Each plate washer draws its buffers and rinse water from three bottles like this, so we need 1,200 a year. A bottle stands on the bench, holds at least 3.5 L up to its shoulder and is carried to the sink, full or empty, by hand. Its level should show from outside. It is vented, so it sees no vacuum. Neighbours stand as close as 147 mm, middle to middle.

The neck is fixed by the closure, measured from its top edge:
- outside diameter 66.6 mm, inside at least 59 mm for a spigot of 56
- a flat top edge for a gasket
- outside thread: pitch 6 mm, 1.7 mm high, 60 degrees, 3 mm wide at its root, starting 15 mm down and rising 1.75 turns
- the cap's skirt, 76 mm across, reaches 35 mm down
- a float switch hangs 317 mm down and must clear the floor

A closed vessel with a narrower neck, 1,200 times a year, is blow-moulding work. HDPE is tough when dropped, resists buffer and is translucent enough to show the level.

The body is 140 mm across, which leaves 7 mm between the closest neighbours. The neck's top stands at 347 mm, so the float ends 30 mm over the bench. Up to the shoulder the bottle holds π/4 × 137² × 295 mm³, about 4.3 L.

With no vacuum to bear, the wall is only 1.5 mm. The water's pressure at the floor, 0.003 MPa, stresses it by 0.003 × 70 / 1.5 = 0.14 MPa.

The heel has a radius of 14 and the shoulder 22, because a blown wall thins most in sharp corners. Behind the thread the wall follows it a little way into the mould, which leaves a groove 0.4 deep inside. At its crest the thread is still 2.8 thick, so it cools more slowly than the wall. The straight neck is 40 mm long and leaves 5 mm under the cap's skirt.

A floor that is flat underneath would be a miss: blow-moulding leaves a pinched seam across it, and it sags when a full bottle is lifted, so the bottle would rock on the bench. So the middle of the floor is raised by 5 mm, at the same thickness, and the bottle stands on a ring from 104 to 112 mm across. The rise slopes from 104 mm across at its foot to 84 at its top, which also helps the floor to slip off the mould.

The raised disc is 1.1 mm thick, with a bending stiffness of 1000 × 1.1³ / (12 × (1 - 0.4²)) = 132 N·mm. Held at its edge, it sags under a full bottle's water by 0.003 × 42⁴ / (64 × 132) = 1.1 mm, and by about 3.3 mm once the HDPE has crept to a third of its stiffness. A rise of 3 mm would be used up by that; 5 mm leaves 1.7 for the seam.

The rise costs about 0.035 L, which still leaves 4.3 L, and the float clears the floor by 30 - 5 - 1.1 = 24 mm. The inlet filter that rests on the floor stands 5 mm higher, so the washer's designer is asked to cut its tube 5 mm shorter.

The part in build123d (millimetres):

```python
"""Bottle."""

import math
from build123d import *

BOTTLE_D, BOTTLE_WALL, BOTTLE_FLOOR, BOTTLE_HEEL, SHOULDER_Z, SHOULDER_R, NECK_Z, NECK_D, NECK_TOP, NECK_PITCH = 140, 1.5, 1.1, 14, 297, 22, 307, 66.6, 347, 6
FLOOR_RISE, RISE_TOP_D, RISE_FOOT_D = 5, 84, 104  # the floor's middle is raised, so the bottle stands on a ring and not on its seam
RIDGE_H, RIDGE_ROOT, RIDGE_ANGLE, RIDGE_TURNS, RIDGE_Z = 1.7, 3, 60, 1.75, 332  # the threads of neck and cap overlap by 1.2 a side, with 0.5 of play
RIDGE_FLANK, RIDGE_HOLLOW = math.tan(math.radians(RIDGE_ANGLE / 2)), 0.4  # a thin wall follows the thread into the mould


def half_section(points):
    """A turned piece's outline, as radius and height."""
    with BuildSketch(Plane.XZ) as section:
        with BuildLine():
            Polyline(*points, close=True)
        make_face()
    return section.sketch


def bottle_section(wall=0, floor=0):
    """Half of the outline, so far inside the skin."""
    r, neck = BOTTLE_D / 2, NECK_D / 2
    heel, shoulder, throat = (r - wall, wall), (r - wall, SHOULDER_Z - 0.75 * wall), (neck - wall, NECK_Z - 0.75 * wall)
    top, foot = (d / 2 + floor / 4 for d in (RISE_TOP_D, RISE_FOOT_D))  # the shift keeps the slope as thick as the floor
    with BuildSketch(Plane.XZ) as section:
        with BuildLine():
            Polyline((0, FLOOR_RISE + floor), (top, FLOOR_RISE + floor), (foot, floor), (r - BOTTLE_HEEL - 2, floor), (r - BOTTLE_HEEL - 0.5, wall), heel, shoulder, throat, (neck - wall, NECK_TOP), (0, NECK_TOP), close=True)
        make_face()
        for corner, radius in ((heel, BOTTLE_HEEL - wall), (shoulder, SHOULDER_R - wall), (throat, 3 + wall)):
            fillet(section.vertices().sort_by_distance(corner)[0], radius)
    return section.sketch


def helix(root, z, turns, middle):
    """A thread's section, swept from height z up: it is RIDGE_ROOT wide at the radius middle, and stands RIDGE_H high on the radius root."""
    corners = [(r, z + side * (RIDGE_ROOT / 2 - RIDGE_FLANK * (r - middle))) for r, side in ((root - 0.5, -1), (root + RIDGE_H, -1), (root + RIDGE_H, 1), (root - 0.5, 1))]
    with BuildPart() as thread:
        with BuildLine():
            path = Helix(NECK_PITCH, turns * NECK_PITCH, root, center=(0, 0, z))
        sweep(half_section(corners), path, is_frenet=True)
    return thread.part


def bottle_skin():
    with BuildPart() as skin:
        revolve(bottle_section(), Axis.Z)
        add(helix(NECK_D / 2, RIDGE_Z, RIDGE_TURNS, NECK_D / 2))
    return skin.part


def bottle(wall, floor):
    with BuildPart() as vessel:
        add(bottle_skin())
        revolve(bottle_section(wall, floor), Axis.Z, mode=Mode.SUBTRACT)
    return vessel.part


root = NECK_D / 2 - BOTTLE_WALL + RIDGE_HOLLOW - RIDGE_H
with BuildPart() as vessel:
    add(bottle(BOTTLE_WALL, BOTTLE_FLOOR))
    add(helix(root, RIDGE_Z, RIDGE_TURNS, root), mode=Mode.SUBTRACT)

result = vessel.part
```
